- Front end of a floating under-ice crawler: it closes the hull, carries the wheel axle and holds the drain.
- Datum: the hull's front face on its axis; x forward, z up.
- Hull: ABS, 80 mm outside. Its socket is 76.3 mm at the face and narrows 0.5° a side inward; a notch below is 6 wide and 2.7 deep.
- Axle: crosswise at x 17, z 8. Two ABS bearing bosses, with shanks 16 across and 8 long, seat at y ±41.
- Motor plate: 73.1 across, 2.5 thick, rear face at x -12.5, with a 2.2 notch on top from z 34.3. It pushes up or down with 43 N.
- Gearbox: x -10 to 51, z -32 to 30, 33 wide; its feet reach y ±19 up to x 1.5, and a hub on the axle reaches y 22.
- Drain at the tip: M4 insert, 5 across and 6 long, 0.9 proud; washer 8 across, 2 thick, squeezed 25%.
- Length ahead of the datum: 175 at most.
- 100 N forward pull; 1 m of water; -30 °C.
- 8,000 a year.

The nose is moulded in ABS so that one cement joins it to the hull and the bosses. An ogive 157 mm long tapers from the 80 mm hull to the drain, with a wall of about 2.1 mm over most of its length.

The spigot is 12.5 long and follows the socket's taper with 0.1 a side for cement. A key 5.8 wide drops into the hull's notch. The motor plate sits in a recess of 73.6, and a 2 mm rib on top enters its notch. The recess leaves only 1.2 mm of spigot wall, but the hull backs it.

Two conical collars reach out to y ±41, so each boss has 5 to 8 mm of its shank in plastic around the curved wall. Each collar and its port need a side core; a 1.5 mm fillet blends them into the ogive.

The tip is 4.8 thick to hold the insert. The hole is 4.6 across, 0.2 a side under the insert: in a hole of 5, as wide as the insert, the knurl would have no plastic to melt into, and the insert could turn or pull out with the drain screw. The washer's seat is 0.6 deep: with the insert 0.9 proud, 1.5 mm is left for a 2 mm washer.

The model, in build123d:

```python
"""Nose. The ogive with its spigot, and two collars for the axle bosses."""

from math import cos, radians, sin, tan
from build123d import *

LENGTH, HULL_R = 550, 40
CAP_L, HULL_L, DRAIN_L = 31, 358, 4
NOSE_X = CAP_L + HULL_L
NOSE_L = LENGTH - NOSE_X - DRAIN_L
AXLE_AHEAD = 17
AXLE_RISE = 8
DRAFT, SLIGHT_DRAFT = 1, 0.55
CORE_SLOPE, PIN_SLOPE = tan(radians(0.5)), tan(radians(SLIGHT_DRAFT))  # draft of the long cores and of the core pins
BAY_X, BAY_R = 7.3, 37.25
WEB_X = 129
WEB_T = 2.5
NOTCH_W, NOTCH_L = 6, 2.7  # under the front mouth, for the nose's key
GLUE_GAP = 0.2  # across a bonded seat
OGIVE_END, TIP_R, TIP_T = (146, 16), 4.5, 4.8
NOSE_BORE = ((46, 35.2), (95, 27.5), (145.3, 14))
SPIGOT_L, SPIGOT_BORE_R, RECESS_R, RIB_W, RIB_R = 12.5, 36.1, 36.8, 2, 34.6  # a tapered spigot, cemented into the hull, with a recess for the motor plate
COLLAR_R, COLLAR_Y = 10.3, 41
SHANK_R = 8
INSERT_HOLE_D = 4.6  # 0.2 a side under the 5 mm insert, whose knurl melts into the plastic
WASHER_SEAT_D, WASHER_SUNK = 8.4, 0.6  # the washer's seat in the tip
PLATE_T = 2.5


def polar(r, angle, centre=(0, 0)):
    return centre[0] + r * cos(radians(angle)), centre[1] + r * sin(radians(angle))


WAIST_R = BAY_R - (WEB_X - BAY_X) * CORE_SLOPE


def bore_r(x):
    """The radius of the hull's front bore, at that distance from the hull's rear face."""
    return WAIST_R + (x - WEB_X - WEB_T) * CORE_SLOPE


def section(*points, plane=Plane.XZ):
    """A closed outline of straight lines."""
    with BuildSketch(plane) as outline:
        Polygon(*points, align=None)
    return outline.sketch


def nose_bore():
    """The room inside the nose, with the drain hole at its tip."""
    floor, seat = NOSE_L - TIP_T, NOSE_L - WASHER_SUNK
    with BuildPart() as room:
        with BuildSketch(Plane.XZ):
            with BuildLine():
                Polyline((floor, 5), (floor, INSERT_HOLE_D / 2), (seat, INSERT_HOLE_D / 2), (seat, 0), (-SPIGOT_L, 0), (-SPIGOT_L, RECESS_R + 0.3), (0.5 - SPIGOT_L, RECESS_R),
                         (PLATE_T - SPIGOT_L, RECESS_R), (PLATE_T - SPIGOT_L, SPIGOT_BORE_R), NOSE_BORE[0])
                ogive = ThreePointArc(*NOSE_BORE)
                TangentArc(NOSE_BORE[2], (floor, 5), tangent=ogive % 1)
            make_face()
        revolve(axis=Axis.X)
    return room.part


def nose_rib():
    """The rib under the nose's crown that clocks the motor plate; it runs out into the wall."""
    with BuildPart() as rib:
        with BuildSketch(Plane.YZ.offset(-SPIGOT_L)):
            with Locations((0, RIB_R)):
                Rectangle(RIB_W, 3, align=(Align.CENTER, Align.MIN))
        extrude(amount=NOSE_L / 2, taper=-SLIGHT_DRAFT)
        add(nose_bore(), mode=Mode.INTERSECT)
    return rib.part


spigot = [(x, bore_r(HULL_L + x) - GLUE_GAP / 2) for x in (-SPIGOT_L, 0)]
with BuildPart() as nose:
    with BuildSketch(Plane.XZ):
        with BuildLine():
            ogive = TangentArc((0, HULL_R), OGIVE_END, tangent=polar(1, -0.6))
            TangentArc(OGIVE_END, (NOSE_L, TIP_R), tangent=ogive % 1)
            Polyline((NOSE_L, TIP_R), (NOSE_L, 0), (-SPIGOT_L, 0), *spigot, (0, HULL_R))
        make_face()
    revolve(axis=Axis.X)
    axle = Axis((AXLE_AHEAD, 0, AXLE_RISE), (0, 1, 0))
    half, mouth = Plane(axle.position), SHANK_R + GLUE_GAP / 2
    collar = ((0, 0), (COLLAR_R + 3, 0), (COLLAR_R, COLLAR_Y), (0, COLLAR_Y))
    port = ((0, 0), (mouth - COLLAR_Y * PIN_SLOPE, 0), (mouth, COLLAR_Y - 0.4), (mouth + 0.4, COLLAR_Y), (0, COLLAR_Y))
    for side in (-1, 1):
        revolve(section(*((r, side * y) for r, y in collar), plane=half), axle)
    fillet(nose.edges().filter_by(GeomType.BSPLINE), 1.5)
    for side in (-1, 1):
        revolve(section(*((r, side * y) for r, y in port), plane=half), axle, mode=Mode.SUBTRACT)
    add(nose_bore(), mode=Mode.SUBTRACT)
    with BuildSketch(Plane.YZ.offset(NOSE_L)):  # seat of the drain's washer
        Circle(WASHER_SEAT_D / 2)
    extrude(amount=-WASHER_SUNK, taper=DRAFT, mode=Mode.SUBTRACT)
    with BuildSketch(Plane.YZ):  # the key that clocks it in the hull
        with Locations((0, 1.5 - HULL_R)):
            Rectangle(NOTCH_W - GLUE_GAP, 2.6)
    extrude(amount=GLUE_GAP / 2 - NOTCH_L, taper=DRAFT)
    add(nose_rib())

result = nose.part
```
